- Houses the potted control board of a tractor alternator, outside on its rear housing, and must come off with the alternator on the engine.
- Datum: a radius from the shaft's axis; x across, y rearward.
- Seat: a cone of 57.7 mm radius at y = 0, narrowing rearward by 3°, free from y = −25 to 22 mm. It has radial M4 threads 28.5° to each side; their washers are 8 mm across.
- Board: 39 × 28 × 1 mm, parts facing the shaft. On its back are M3 threaded spacers, 3 mm high, at x = ±10.8, y = 10.4 mm. They also earth it through the housing.
- A 3 mm lamp between the spacers must be visible.
- Six leads leave a 19 mm port at x = 5, y = 3 mm. Their plug and a 68 mm loop lie under the board.
- Dusty air at 45 °C, 10 g.
- 30,000 a year.

The case has to cool the board, earth it and serve as the mould for its potting. Bare die-cast A380 does all three, and the volume pays for the die.

- **The room is 40.4 × 29 mm at its roof,** just round the board, and widens toward the mouth so that the core draws. The roof is 75 mm from the shaft's axis. That leaves about 13 mm between board and seat for potting, plug and loop.
- **Seven fins, 1.9 mm thick at 5.2 mm pitch.** The grooves are 4 mm deep, run over the top and fade out down both ends, so they open with the die. The middle fin is shorter and clears the fixing screws' washers.
- **The curved flange** fits the cone and widens to an ear at each end. Its screws stand 28.5° off the die's pull, so their 4.5 mm holes are drilled and spot-faced afterwards.
- **Two 3.4 mm holes and one of 3.1 mm** take the board's screws and the lamp. The fin above them is cut away there.

Three round pads stand in the second fin.

CAD program (FreeCAD, mm):

```python
"""Regulator case."""

import math

import FreeCAD as App
import Part
from FreeCAD import Vector

RIM_R = 59
DRAFT = 1.5
CORE_DRAFT = 2
REAR_RIM_AT = 50
REAR_DRAFT = 3
REG_AT = 75.5
FINS, FIN_PITCH, FIN_T, FIN_TOP, FIN_ROOT = 7, 5.2, 1.9, 81.5, 77.5
FIN_HALF, MIDDLE_FIN_HALF, FIN_LEAN, FIN_CORNER, FIN_ROUND, FIN_FILLET = 25, 24, 3, 1.5, 0.7, 0.8
CASE_HALF, CASE_BASE, GROOVE_LEAN, GROOVE_CORNER, GROOVE_END = 22.3, 44, 11, 2, 56.5
FLANGE_HALF, FLANGE_CORNER_X, FLANGE_REACH, FLANGE_TIP_HALF = 18.5, 27.2, 34.5, 6
FLANGE_LIP, FLANGE_ROUND, FLANGE_FILLET = 1.8, 0.4, 0.5
FLANGE_R, FLANGE_PAD_HALF, FLANGE_SCREW_ANGLE = 62, 5.6, 28.5
PAD_D, PAD_TOP, PAD_PITCH, PAD_Y = 5.6, 81.8, 14.6, -11
BOARD_SCREW_X, BOARD_SCREW_Y, BOARD_SCREW_SEAT = 10.8, 2 * FIN_PITCH, 78.5
FLANGE_SEAT = FLANGE_R - 0.3
FLANGE_SPOT_D = 8.5
FLANGE_HOLE, BOARD_SCREW_HOLE, LAMP_HOLE, SCREW_GAP_R, LAMP_GAP_R = 4.5, 3.4, 3.1, 3.1, 2
CEILING, ROOM_HALF_X, ROOM_HALF_Y, ROOM_LEAN = 75, 20.2, 14.5, 5
LAMP_RECESS_D = 4
LAMP_RECESS_DEPTH = 1
BOARD_SCREW_XS = (-BOARD_SCREW_X, BOARD_SCREW_X)
X, Y, Z = Vector(1, 0, 0), Vector(0, 1, 0), Vector(0, 0, 1)


def tan(degrees):
    return math.tan(math.radians(degrees))


def rear_radius(station):
    """The outside of the rear housing's cup."""
    return RIM_R - (station - REAR_RIM_AT) * tan(REAR_DRAFT)


def outline(corners, across, up, inset=0):
    """A closed wire through corners (x, y); a third number rounds that corner. Inset moves all sides of a convex outline in."""
    points = [across * c[0] + up * c[1] for c in corners]
    turns = []
    for k, corner in enumerate(corners):
        back = (points[k - 1] - points[k]).normalize()
        on = (points[(k + 1) % len(points)] - points[k]).normalize()
        middle = (back + on).normalize()
        half = back.getAngle(on) / 2
        tip = points[k] + middle * (inset / math.sin(half))
        radius = corner[2] - inset if len(corner) == 3 else 0
        reach = radius / math.tan(half)
        turns.append((tip + back * reach, tip + middle * (radius / math.sin(half) - radius), tip + on * reach))
    edges = []
    for k, (start, mid, end) in enumerate(turns):
        edges.append(Part.LineSegment(turns[k - 1][2], start).toShape())
        if len(corners[k]) == 3:
            edges.append(Part.Arc(start, mid, end).toShape())
    return Part.Wire(edges)


def symmetric(corners):
    """The corners of a right half, followed by those of its mirror image."""
    return corners + [(-x, *rest) for x, *rest in reversed(corners)]


def drafted(corners, base, height, taper):
    """A prism that stands on z = base, whose walls lean in by taper as they leave it."""
    bottom = outline(corners, X, Y).translated(Z * base)
    top = outline(corners, X, Y, height * tan(taper)).translated(Z * (base + height))
    return Part.makeLoft([bottom, top], True, True)


def slab(corners, across, reach):
    """A prism of an upright outline, which extends by reach to both sides."""
    along = Z.cross(across)
    face = Part.Face(outline(corners, across, Z))
    return face.translated(along * -reach).extrude(along * (2 * reach))


def faces_at(shape, z):
    return [f for f in shape.Faces if isinstance(f.Surface, Part.Plane)
            and abs(f.normalAt(0, 0).z) > 0.999 and abs(f.CenterOfMass.z - z) < 0.01]


def x_edges_at(shape, z):
    """The edges along X of the level faces at z, in the order of their y."""
    edges = [e for f in faces_at(shape, z) for e in f.Edges if abs(e.tangentAt(e.FirstParameter).x) > 0.999]
    return sorted(edges, key=lambda e: e.CenterOfMass.y)


def seat_cone():
    """The rear housing's cup as the regulator sees it."""
    profile = outline([(0, -20), (rear_radius(REG_AT - 20), -20), (rear_radius(REG_AT + 20), 20), (0, 20)], X, Y)
    return Part.Face(profile).revolve(Vector(), Y, 360)


def case_room():
    depth = 25
    slabs = []
    for across, half, lean in ((X, ROOM_HALF_X, ROOM_LEAN), (Y, ROOM_HALF_Y, CORE_DRAFT)):
        mouth = half + depth * tan(lean)
        slabs.append(slab([(-mouth, CEILING - depth), (mouth, CEILING - depth), (half, CEILING), (-half, CEILING)], across, 30))
    room = slabs[0].common(slabs[1])
    room = room.makeFillet(1, [e for e in room.Edges if CEILING - depth + 1 < e.CenterOfMass.z < CEILING - 1])
    return room.makeFillet(0.5, [e for f in faces_at(room, CEILING) for e in f.Edges])


def case_slab(half_width, lean, across=Y, top=FIN_TOP + 1, *corner):
    """A slab through the whole case that is half_width thick on each side at its top, and spreads by lean toward the base."""
    corners = symmetric([(half_width + (top - CASE_BASE) * tan(lean), CASE_BASE), (half_width, top, *corner)])
    return slab(corners, across, FLANGE_REACH)


def case_block(half_length, lean, half_width):
    """A drafted block with rounded edges: the case's body, or a single fin."""
    block = case_slab(half_length, lean, X, FIN_TOP, FIN_CORNER).common(case_slab(half_width, DRAFT))
    sides = [f for f in block.Faces if abs(f.CenterOfMass.y) > half_width / 2]
    return block.makeFillet(FIN_ROUND, [e for f in sides for e in f.Edges if e.CenterOfMass.z > CASE_BASE + 1])


def case_groove(pitches):
    """The steel between two fins: it runs over the top and fades out down both ends."""
    groove = case_slab((pitches * FIN_PITCH - FIN_T) / 2, -DRAFT)
    groove = groove.cut(case_slab(CASE_HALF, GROOVE_LEAN, X, FIN_ROOT, GROOVE_CORNER))
    groove = groove.common(Part.makeBox(100, 100, 50, Vector(-50, -50, GROOVE_END)))
    return groove.makeFillet(FIN_FILLET, x_edges_at(groove, FIN_ROOT))


def case_flange():
    """The curved foot: a narrow lip along the sides that widens to an ear at each end, with a raised pad for the screw."""
    def top(y):
        return rear_radius(REG_AT + y) + FLANGE_LIP, y

    edge, foot = FLANGE_HALF + 1, FLANGE_PAD_HALF + 1.2
    profile = outline([(CASE_BASE, edge), top(edge), (*top(foot), 1.2), (FLANGE_R, FLANGE_PAD_HALF, 1.5), (FLANGE_R, -FLANGE_PAD_HALF, 1.5),
                       (*top(-foot), 1.2), top(-edge), (CASE_BASE, -edge)], X, Y)
    plan = symmetric([(FLANGE_CORNER_X, -FLANGE_HALF, 2), (FLANGE_REACH, -FLANGE_TIP_HALF, 4), (FLANGE_REACH, FLANGE_TIP_HALF, 4),
                      (FLANGE_CORNER_X, FLANGE_HALF, 2)])
    flange = Part.Face(profile).revolve(Vector(), Y, 360)
    flange = flange.common(drafted(plan, CASE_BASE + 1, FLANGE_R - CASE_BASE, DRAFT))
    # The upper edge of one side; the fillet runs on around the whole flange
    rim = [e for e in flange.Edges
           if abs(e.CenterOfMass.x) < 1 and e.CenterOfMass.y < -FLANGE_HALF + 3 and e.CenterOfMass.z > CASE_BASE + 5]
    return flange.makeFillet(FLANGE_ROUND, rim)


def case_casting():
    # Body on its flange
    flange = case_flange()
    body = case_block(FIN_HALF, FIN_LEAN, ((FINS - 1) * FIN_PITCH + FIN_T) / 2)
    casting = flange.fuse(body)
    joint = []
    for e in casting.Edges:
        middle = e.valueAt((e.FirstParameter + e.LastParameter) / 2)
        if middle.z > CASE_BASE + 5 and all(Part.Vertex(middle).distToShape(s)[0] < 0.001 for s in (flange, body)):
            joint.append(e)
    casting = casting.makeFillet(FLANGE_FILLET, joint)

    # Fins; the middle one is shorter and leaves room for the flange screws
    groove = case_groove(1)
    for side in (-1, 1):
        for k in range(1, FINS // 2):
            casting = casting.cut(groove.translated(Vector(0, side * (k + 0.5) * FIN_PITCH, 0)))
    casting = casting.cut(case_groove(2))
    casting = casting.makeFillet(FIN_ROUND, x_edges_at(casting, FIN_TOP)[1:-1])
    casting = casting.fuse(case_block(MIDDLE_FIN_HALF, DRAFT, FIN_T / 2))
    casting = casting.makeFillet(FIN_FILLET, [e for e in x_edges_at(casting, FIN_ROOT) if abs(e.CenterOfMass.y) < FIN_T])

    # Three round pads in the second fin
    for k in (-1, 0, 1):
        casting = casting.fuse(Part.makeCone(PAD_D / 2 + 0.3, PAD_D / 2, PAD_TOP - CEILING, Vector(k * PAD_PITCH, PAD_Y, CEILING)))
    casting = casting.makeFillet(0.25, [e for f in faces_at(casting, PAD_TOP) for e in f.Edges])

    # Seats of the board's screws, and the gap in the fin for the lamp
    for x in BOARD_SCREW_XS:
        # The boss starts 1 mm too tall, and the gap trims it to the seat
        casting = casting.fuse(Part.makeCone(SCREW_GAP_R, SCREW_GAP_R - 0.15, 3, Vector(x, BOARD_SCREW_Y, BOARD_SCREW_SEAT - 2)))
        casting = casting.cut(Part.makeCone(SCREW_GAP_R, SCREW_GAP_R + 0.15, 4, Vector(x, BOARD_SCREW_Y, BOARD_SCREW_SEAT)))
    casting = casting.cut(Part.makeCone(LAMP_GAP_R, LAMP_GAP_R + 1, 4, Vector(0, BOARD_SCREW_Y, BOARD_SCREW_SEAT)))

    # Hollow inside
    return casting.cut(seat_cone()).cut(case_room())


FLANGE_PLACES = [App.Placement(Vector(), App.Rotation(Y, side * FLANGE_SCREW_ANGLE))
                 * App.Placement(Vector(0, 0, FLANGE_SEAT), App.Rotation()) for side in (-1, 1)]

part = case_casting()

# Holes for the board's screws and the lamp
for x in BOARD_SCREW_XS:
    part = part.cut(Part.makeCylinder(BOARD_SCREW_HOLE / 2, 10, Vector(x, BOARD_SCREW_Y, CEILING - 1)))
part = part.cut(Part.makeCylinder(LAMP_HOLE / 2, 10, Vector(0, BOARD_SCREW_Y, CEILING - 1)))
part = part.cut(Part.makeCylinder(LAMP_RECESS_D / 2, LAMP_RECESS_DEPTH + 1, Vector(0, BOARD_SCREW_Y, CEILING - 1)))

# Spot-faced holes of the flange screws
for place in FLANGE_PLACES:
    hole = Part.makeCylinder(FLANGE_HOLE / 2, 18, Vector(0, 0, -10))
    spot = Part.makeCylinder(FLANGE_SPOT_D / 2, 8)
    part = part.cut(hole.transformed(place.toMatrix())).cut(spot.transformed(place.toMatrix()))

result = part
Part.show(result)
```
